The deck frame of an outdoor hose carrier needs a cross piece at its front and one at its rear, 60 a year in all. Each fits between two side members whose inner faces are 1,136 mm apart and which are 40 mm high; a floor sheet is welded on top. An outer panel is fixed to it with M6 screws at mid-height, one at the middle and one 553 mm to each side. The panel comes off for service, and there is no access behind the screws. The front piece also carries a post at its middle that presses down with up to 3.8 kN. It is supported from below 250 mm to each side of the middle.

A closed section that welds flush to 40 mm side members is wanted, so I saw 30 × 40 × 2.5 mm S235 box tube square to 1,136 mm and stand it on edge.

Taken as freely supported, the post gives 3.8 kN × 500 / 4 = 475 N m. On a section modulus of about 3,230 mm³ that is 147 MPa, below the 235 MPa yield.

The panel's threads are rivet nuts, since a 2.5 mm wall is too thin to tap for M6. Their three 9 mm holes go through one wall only, at half height, where bending stress is lowest. They lie symmetrically about the middle, so one piece serves front and rear. It is powder coated with the frame.

The model, in FreeCAD:

```python
"""End tube. It lies along z from one end at z = 0, so its middle is at z = 568; y is up, and the panel's side faces -x."""

import FreeCAD as App
import Part
from FreeCAD import Vector

RIGHT = Vector(1, 0, 0)
RIVET_NUT_D = 9
HALF_W = 600
SKIN_T = 2
INNER_W = HALF_W - SKIN_T
DECK_TUBE_W, DECK_TUBE_H, DECK_TUBE_WALL, DECK_TUBE_R = 30, 40, 2.5, 5
UPRIGHT_TUBE_W = 90
UPRIGHT_X = INNER_W - UPRIGHT_TUBE_W / 2
UPRIGHT_XS = (-UPRIGHT_X, 0, UPRIGHT_X)
CROSS_TUBE_LENGTH = 2 * (INNER_W - DECK_TUBE_W)


def rounded_bar(w, h, r, length):
    """A solid bar along z with rounded long edges."""
    bar = Part.makeBox(w, h, length, Vector(-w / 2, -h / 2, 0))
    return bar.makeFillet(r, [e for e in bar.Edges if e.BoundBox.ZLength > length / 2])


def box_tube(w, h, wall, r, length):
    """A sawn box section along z."""
    outer = rounded_bar(w, h, r, length)
    inner = rounded_bar(w - 2 * wall, h - 2 * wall, r - wall, length)
    return outer.cut(inner)


tube = box_tube(DECK_TUBE_W, DECK_TUBE_H, DECK_TUBE_WALL, DECK_TUBE_R, CROSS_TUBE_LENGTH)

# Each hole goes through the wall at -x only and ends in the hollow
holes = [
    Part.makeCylinder(RIVET_NUT_D / 2, DECK_TUBE_W / 2, Vector(-DECK_TUBE_W / 2, 0, CROSS_TUBE_LENGTH / 2 + x), RIGHT)
    for x in UPRIGHT_XS
]

result = tube.cut(holes)
Part.show(result)
```
